Two battery packs lie side by side on a tray in a drone, under straps. Something must keep them from sliding fore and aft, at each end of the tray.

- Datum: the plane that the packs' ends bear on, x pointing away from them, z up from the tray's top.
- Packs: 3 kg each, 56 mm wide, 95 high, centred at y ±28.3. Their edges are rounded to 8 mm.
- Tray: plywood 3 mm thick, ending at x = 7.5 at its tighter end. For each stop it has two slots, 3.4 x 20.4 mm, centred at x 1.5 and y ±26. Nothing may stick out below it.
- Load: both packs at 3 g, 177 N along x.
- 240 a year.

The rounded pack edges leave no flat face below 8 mm, so the stop stands 18 mm high and bears on the 10 mm above that. It is 80 mm wide and reaches nearly 40 mm across each pack.

It is an angle with 2 mm walls. The foot uses all 7.5 mm of tray behind the bearing face, and four gussets, 2 mm thick, keep the face from folding back. Two tenons of 3 x 20 mm fill the tray's slots and take the push in shear: 177 N over 120 mm² is 1.5 MPa. They reach 2.8 mm down, so they stay inside the 3 mm tray. The push also tips the stop about the foot's rear edge: it acts up to 14.4 mm above the middle of the tenons, so 177 N make 2.5 N m. Glue under the foot alone can't be trusted with that: even over the whole foot, 80 x 7.5²/6 = 750 mm³, it is 3.4 MPa of tension at the bearing face, across the plies, and the slots take half the glue there. So the tenons must be glued into their slots too, with epoxy that fills the 0.2 mm gap. They stand 6 mm ahead of that edge and hold 425 N, which is 1.7 MPa of shear over their 248 mm² of sides; the glue under the foot helps.

PA12 printed from powder makes face, gussets and tenons in one piece without tooling. It stays unpainted, as it sits inside.

CAD program (CadQuery, mm):

```python
"""Pack stop. An angle with gussets, and tenons through the tray; the packs bear on its face at x = 0."""

import cadquery as cq

SIDES = (-1, 1)
PLY = 3
STOP_TENON, STOP_TENON_Y = (3, 20), 26


stop = (
    cq.Workplane("XZ")
    .polyline([(0, 0), (7.5, 0), (7.5, 2), (2, 2), (2, 18), (0, 18)])
    .close()
    .extrude(40, both=True)
)

for y in (-39, -13, 13, 39):
    gusset = (
        cq.Workplane("XZ", origin=(0, y, 0))
        .polyline([(2, 2), (7.5, 2), (2, 18)])
        .close()
        .extrude(1, both=True)
    )
    stop = stop.union(gusset)

tenons = (
    cq.Workplane("XY", origin=(0, 0, 0.2 - PLY))
    .pushPoints([(STOP_TENON[0] / 2, side * STOP_TENON_Y) for side in SIDES])
    .rect(*STOP_TENON)
    .extrude(1 - (0.2 - PLY))
    .edges("|Z")
    .fillet(1)
)

result = stop.union(tenons)
```
